- Holds the spring that draws a tapered plug down into its barrel, in the cock of a hand reagent pump. It hangs in view under the spout.
- Quantity: 8,000 a year.
- Datum: the plug's axis and its foot face, 7.8 mm across. A threaded stub, M6 × 0.75, reaches 5.2 mm below that face. Its top 1.2 mm is relieved to 5 mm.
- Spring: 10.6 mm outside, 0.9 mm wire, 15 mm long when free. Its upper end rests 0.6 mm above the foot face. It must be held at 6.3 mm, where it gives 18 N for years.
- On one side a clip's tab ends 7.3 mm from the axis.
- The part turns with the plug, and it is fitted by hand against the spring.
- Dry apart from splashes, 10 to 30 °C.

The spring's force depends on its fitted length, so a firm stop has to set that length, not the feel of the thread. I make a cap nut whose central post lands on the plug's foot. The spring's seat then lies 5.7 mm below the foot, and the spring is 6.3 mm long. The threaded hole is 0.5 mm deeper than the stub, which therefore can't touch bottom first.

Round the post is a well for the spring, with 0.1 to 0.15 mm of play at its floor. It keeps the coil upright during assembly: the thread catches with the spring at 11.5 mm, against about 7 N.

PP suits a dry part, and the core unscrews from the thread. Over 4 mm of engagement, 18 N on half of π × 5.5 × 4 mm² is 0.5 MPa, low enough for a lasting load. The outside, 12.8 mm, passes the clip's tab by 0.9 mm.

The part in OpenSCAD (millimetres):

```openscad
// Plug button. Origin on the axis, at the outside of the closed end; Z points up to the plug, whose foot face lies at z = 6.9.
// PLUG_FOOT, BUTTON_FLOOR and BUTTON_Z are heights above the bench on which the pump's bottle stands.

$fn = 96;

PLUG_FOOT = 187.2;
STUB_D = 6;
BUTTON_FLOOR = 181.5;
BUTTON_Z = 180.3;

high = PLUG_FOOT - BUTTON_Z;
floor_z = BUTTON_FLOOR - BUTTON_Z;

foot_r = 6.3;
rim_r = 6.4;
round_r = 1.4;
lean = atan((rim_r - foot_r) / high);  // of the outer wall
round_x = foot_r - round_r * (1 - sin(lean)) / cos(lean);
steps = 24;

// a cap nut on the plug, with a well for the spring
module button() {
    rotate_extrude()
        polygon(concat(
            [[0, 0]],
            [for (i = [0 : steps])
                let (a = -90 + (90 - lean) * i / steps)
                [round_x + round_r * cos(a), round_r + round_r * sin(a)]],
            [
                [rim_r, high],
                [5.55, high],
                [5.45, floor_z],
                [4.3, floor_z],
                [4.2, high],
                [STUB_D / 2, high],
                [STUB_D / 2, floor_z],
                [0, floor_z]
            ]
        ));
}

button();
```
